- Outer disc of a track's drive wheel. It keeps the track's guide horns from walking outward and closes the hub. It passes no drive torque.
- Axial positions run outward from the track's middle plane, which lies 282 mm from the robot's middle. The robot must pass an 800 mm gate.
- Hub boss: 89.95 mm across, bored to 62, end face at 51, twelve M4 threads on a 70 mm circle.
- Guide horns reach out to 22.5.
- Lock nuts under the track shoes reach out to 26, and in to a radius of 138.6 mm. The shoes' undersides pass at 147 mm.
- Mud, grit and rain; four a year.

The guide face comes first. I set it 24 mm from the middle plane, which leaves the horns 1.5 mm of play.

The disc is 286 mm across, so its rim runs 4 mm inside the shoes. A plain rim of that size would hit the lock nuts, which come in to a radius of 138.6 mm. A 10.5 mm bevel at 45 degrees takes the edge back to 132.5 mm at the guide face and clears them. The rim is 16 mm thick, with 44 shallow notches round it.

The middle rises as a tapered dome to reach the boss. A recess 90 mm across and 2 mm deep centres it there, and a 10 mm top takes the twelve screws. The outer face ends 61 mm out, or 343 mm from the robot's middle, well inside the gate.

Everything but the holes and notches is round, so I turn it from a sawn blank of 6061 and paint it, all but the recess: that has only 0.05 mm of play on the boss, which paint would fill. Behind the dome it is hollow, and the web is 8 mm.

The part in CadQuery (millimetres):

```python
"""Drive cover. The outer disc with its raised hub.
z points outward from the wheel's inner face, which lies 53 mm inward of the track's middle plane."""

import cadquery as cq

CLEAR = {2.5: 2.9, 3: 3.4, 4: 4.5, 5: 5.5, 6: 6.6, 8: 9, 10: 11}
TRACK_Y = 282
WHEEL_W = 106
WHEEL_GAP = 48
WHEEL_Y = TRACK_Y - WHEEL_W / 2
WING_DEPTH = 10.5
DISC_D, DRUM_D, DRIVE_BOSS_D, DOME_D, DOME_TOP, DOME_PCD, NOTCHES = 286, 220, 90, (194, 172), 343, 70, 44

DOME_T = 10
NOTCH_D, NOTCH_DEPTH, DISC_RIM = 10, 3, 16

back, top = (WHEEL_W + WHEEL_GAP) / 2, DOME_TOP - WHEEL_Y
outline = [(0, top - DOME_T), (DRIVE_BOSS_D, top - DOME_T), (DRIVE_BOSS_D, top - DOME_T - 2), (DOME_D[1] - 16, top - DOME_T - 2), (DOME_D[0] - 20, back + 10), (DRUM_D, back + 10), (DRUM_D + 4, back), (DISC_D - 2 * WING_DEPTH, back),
           (DISC_D, back + WING_DEPTH), (DISC_D, back + DISC_RIM - 2), (DISC_D - 4, back + DISC_RIM), (DISC_D - 28, back + DISC_RIM), (DISC_D - 32, back + DISC_RIM + 2), (DOME_D[0], back + DISC_RIM + 2),
           (DOME_D[1], top - 2), (DOME_D[1] - 5, top), (0, top)]

cover = (
    cq.Workplane("XZ")
    .polyline([(d / 2, z) for d, z in outline])
    .close()
    .revolve(360, (0, 0), (0, 1))
)
dome_screws = (
    cq.Workplane("XY", origin=(0, 0, top - DOME_T))
    .polarArray(DOME_PCD / 2, 0, 360, 12)
    .circle(CLEAR[4] / 2)
    .extrude(DOME_T)
)
notches = (
    cq.Workplane("XY")
    .polarArray(DISC_D / 2 + NOTCH_D / 2 - NOTCH_DEPTH, 0, 360, NOTCHES)
    .circle(NOTCH_D / 2)
    .extrude(top)
)

result = cover.cut(dome_screws).cut(notches)
```
